A pinion keeps the two jaws of an air gripper in step, and this is the pin that it turns on. 400 a year.

Heights count from the floor of the pinion's chamber, in an aluminium block. Below the floor is a blind hole, 20 H7 and 22 deep. Above it the pinion, 17.8 tall with a 20 mm bore, needs 0.3 mm of end float under a cover that rests on this pin at 18.1. The cover has an M10 stud, 14 long, pointing down on the axis, and nothing else holds it.

When one jaw meets the work first, both racks push the pinion the same way, 5.0 kN in all, about 9 mm above the floor. The pinion turns back and forth by 294° in grease. The block works at 5 to 60 °C, and there is no access to the hole from below.

With no access from below, the fit in the blind hole must hold pin, pinion and cover. I choose u6, up to 20.054 mm, which is at least 0.020 tight in the H7 hole. At 60 °C the aluminium outgrows the steel by 20 x 11.9e-6 x 40 = 0.0095 mm, so about 0.01 remains. A 3 mm vent runs right through and lets the trapped air out while the pin is pressed home.

The pin is 40.1 long, turned from 42CrMo4. Above the seat it drops to a 19.95 mm journal, which gives the pinion 0.05 of play. The journal is induction hardened and ground, as it rubs against a hard bore.

An M10 thread, 16 deep, takes the cover's stud. Its core drilling reaches past the chamber floor, where bending is greatest. There 5.0 kN x 9 mm = 45 N m gives about 60 MPa, so the hollow does no harm.

The model, in CadQuery:

```python
"""Pinion shaft. The lower half is pressed into the housing; the pinion runs on the upper.
Origin in the lower end, 22 below the chamber's floor. SLOT_ROOF (where the cover rests), CHAMBER_FLOOR and SHAFT_AT count from the block's base."""

from math import radians, tan
import cadquery as cq

LEAD_IN = 0.5
DRILL_POINT = 140
SLOT_ROOF = 106
M10 = (10, 1.5, 8.5)
ROD_LEAD = 1
PINION_W = 16
HUB_H = 0.9
PINION_FLOAT = 0.15
SHAFT_D, SHAFT_SEAT, PINION_PLAY = 20, 22, 0.05
SHAFT_TIGHT = 0.054  # force fit H7/u6 to ISO 286: it alone holds shaft, pinion and cover in the aluminium, also at 60 C
SHAFT_VENT = 3  # lets the air out of the blind seat
PINION_L = PINION_W + 2 * HUB_H
CHAMBER_FLOOR = SLOT_ROOF - PINION_L - 2 * PINION_FLOAT
SHAFT_AT = CHAMBER_FLOOR - SHAFT_SEAT
SHAFT_L = SLOT_ROOF - SHAFT_AT
SHAFT_THREAD = 16


def core_depth(thread, depth):
    """A blind thread is drilled two and a half pitches deeper."""
    return depth + 2.5 * thread[1]


def drilled(d, start, depth, point=DRILL_POINT):
    return [(d / 2, start), (d / 2, depth), (0, depth + d / 2 / tan(radians(point / 2)))]


def tapped(thread, start, depth):
    d, _, drill = thread
    return [(d / 2, start), (d / 2, depth), *drilled(drill, depth, core_depth(thread, depth))]


def turned(points):
    """A turned outline, given as (radius, z)."""
    return cq.Workplane("XZ").polyline(points).close().revolve(360, (0, 0, 0), (0, 1, 0))


def hole(top, outline, above=2):
    """The room of a stepped hole down from top, given as (radius, depth); it starts above the face."""
    points = [(0, outline[0][1] - above), (outline[0][0], outline[0][1] - above), *outline[1:]]
    return turned([(r, top - depth) for r, depth in points])


tight, journal = (SHAFT_D + SHAFT_TIGHT) / 2, (SHAFT_D - PINION_PLAY) / 2
outline = [(0, 0), (tight - LEAD_IN, 0), (tight, ROD_LEAD), (tight, SHAFT_SEAT - LEAD_IN), (journal, SHAFT_SEAT - LEAD_IN),
           (journal, SHAFT_L - LEAD_IN), (journal - LEAD_IN, SHAFT_L), (0, SHAFT_L)]
shaft = (
    turned(outline)
    .cut(hole(SHAFT_L, tapped(M10, 0, SHAFT_THREAD)))
    .faces("<Z").workplane(origin=(0, 0, 0)).hole(SHAFT_VENT)
)

result = shaft
```
